- The walking surface under the footplate of a leg exoskeleton, on smooth clinic floors.
- It covers the plate's flat underside, 290 mm long and 128 mm across the ball of the foot, with a tab beside the ankle that reaches 82 mm outward from the shoe's middle.
- A 48 mm wide, 3 mm thick strap crosses under the plate, centred 112 mm ahead of the ankle's axis and 113 mm from side to side. It must not touch the floor.
- Up to 1,000 N from a standing patient.
- Screw heads lie flush in the plate and must be covered.
- Left and right plates mirror each other; 200 treads a year, replaced when worn.

The strap sets the thickness. It is 3 mm, so 4 mm of tread keeps it 1 mm off the floor. A window of 114 × 52 mm lets it lie flat against the plate.

I cut the tread from flat rubber sheet to the plate's full outline, tab included. The edge is then protected all round and the screw heads are covered. Moulding could add a pattern, but 200 a year doesn't pay for a mould.

Both faces are plain, so one shape turned over fits either foot, and a clinic stocks only one spare. It is glued on. The price of that is that a technician must peel it off to reach the screws.

The part in CadQuery (millimetres):

```python
"""Tread."""

import math
import cadquery as cq

TREAD_T = 4
FOOT_OFFSET = -70
FOOT_STRAP_Y = -112
FOOT_STRAP_HALF = 55
FOOT_STRAP_WIDTH = 48
STIRRUP_TOE = -45
SOLE = [(-46, 90, 36), (-48, -40, 150), (-64, -85, 40), (-64, -140, 40), (-52, -200, 30), (52, -200, 30), (64, -140, 40), (64, -95, 60)]


def bend_at(before, corner, after):
    """Start, middle and end of the arc that rounds a corner."""
    here = cq.Vector(*corner[:2])
    come = (here - cq.Vector(*before[:2])).normalized()
    go = (cq.Vector(*after[:2]) - here).normalized()
    radius = corner[2]
    half_turn = come.getAngle(go) / 2
    reach = radius * math.tan(half_turn)
    middle = here + (go - come).normalized() * (radius / math.cos(half_turn) - radius)
    return [(p.x, p.y) for p in (here - come * reach, middle, here + go * reach)]


def outline(corners):
    """A closed outline through corners (x, y, radius)."""
    sketch = cq.Workplane("XY")
    for k, corner in enumerate(corners):
        start, middle, end = bend_at(corners[k - 1], corner, corners[(k + 1) % len(corners)])
        sketch = sketch.lineTo(*start) if k else sketch.moveTo(*start)
        sketch = sketch.threePointArc(middle, end)
    return sketch.close()


STIRRUP_X = -FOOT_OFFSET
FOOT_OUTLINE = [*SOLE, (STIRRUP_X + 12, STIRRUP_TOE - 3, 20), (STIRRUP_X + 12, 50, 5), (46, 62, 12), (46, 90, 16)]

strap_window = (
    cq.Workplane("XY")
    .box(2 * (FOOT_STRAP_HALF + 2), FOOT_STRAP_WIDTH + 4, 2 * TREAD_T)
    .edges("|Z")
    .fillet(2)
    .translate((0, FOOT_STRAP_Y, 0))
)

tread = outline(FOOT_OUTLINE).extrude(TREAD_T / 2, both=True)
tread = tread.cut(strap_window)  # the strap crosses here

result = tread
```
